The robot's last arm link is a welded box between two 8 mm side plates, whose inner faces are 90 mm apart. Design its upper flange.

Coordinates start at the elbow pin: x toward the tool pin, 800 mm away, and y up. The side plates' upper edges pass near (150, 50), (380, 45) and (645, 67). A pivot boss 62 mm in diameter crosses the box at (711, 11). The first 150 mm are taken by the elbow's boss and a cylinder's eye, so the box can only begin beyond them. It needs something there to hold the sides square. The lower flange begins at (192, -110).

When the tool is pressed on at relief pressure, the box bends with up to 7 kNm at x = 380. It also twists when the tool is pushed sideways. Outdoor paint, rubble, 150 a year.

Flange and end wall can be one piece, which saves a seam at the corner where the box is stiffest. I bend a strip of 6 mm S355, 90 mm wide, to fit between the side plates.

From x = 668 it follows their upper edges, 2 mm or more below them, so there is a ledge for the weld. At x = 380 it turns by 5° on a wide 60 mm radius. At x = 160 it turns down by about 99° with a 14 mm inside radius, and runs 126 mm across the box to (178, -78). This wall holds the sides square against twist. The front end stops about 31 mm short of the pivot boss, so the two seams don't meet.

At x = 380 the two flanges and the sides, 87 mm high, have a second moment of about 2.5 × 10⁶ mm⁴. At 7 kNm the flange sees some 120 MPa, a third of the steel's yield.

CAD program (CadQuery, mm):

```python
"""Arm 3 top."""

import math
import cadquery as cq

SIDE_T = 8
FLANGE_T = 6
FLANGE_BEND = 14
NARROW = 53
ARM3_TOP = [(668, 62), (380, 43, 60), (160, 47), (178, -78)]


def polar(length, angle, start=(0, 0)):
    return start[0] + length * math.cos(math.radians(angle)), start[1] + length * math.sin(math.radians(angle))


def heading(a, b):
    return math.degrees(math.atan2(b[1] - a[1], b[0] - a[0]))


def contour(corners, plane):
    """The sketch of an outline: straight edges that run tangent into its arcs."""
    ways = [heading(a, b) for a, b in zip(corners, corners[1:] + corners[:1])]
    sketch = plane.moveTo(*corners[0][:2])
    for corner, way_in, way_out in zip(corners[1:], ways, ways[1:]):
        back = (corner[2] if len(corner) > 2 else 0) * abs(math.tan(math.radians(way_out - way_in) / 2))
        sketch = sketch.lineTo(*polar(-back, way_in, corner))
        if back:
            sketch = sketch.tangentArcPoint(polar(back, way_out, corner), relative=False)
    return sketch.close()


def band(path, thickness, radius):
    """The outline of a bent sheet seen on edge; the metal lies left of the path. A corner's third size is its own inside radius."""
    ways = [heading(a, b) for a, b in zip(path, path[1:])]
    near, far = [path[0][:2]], [polar(thickness, ways[0] + 90, path[0])]
    for corner, way_in, way_out in zip(path[1:], ways, ways[1:]):
        turn, inside = (way_out - way_in + 180) % 360 - 180, corner[2] if len(corner) > 2 else radius
        near.append((*corner[:2], inside + thickness * (turn > 0)))
        far.append((*polar(thickness / math.cos(math.radians(turn / 2)), way_in + turn / 2 + 90, corner), inside + thickness * (turn < 0)))
    return [*near, path[-1][:2], polar(thickness, ways[-1] + 90, path[-1]), *reversed(far)]


path = ARM3_TOP
thickness = FLANGE_T
half_width = NARROW - SIDE_T
radius = FLANGE_BEND

plane = cq.Workplane("XY").workplane(offset=-half_width)
result = contour(band(path, thickness, radius), plane).extrude(2 * half_width)
```
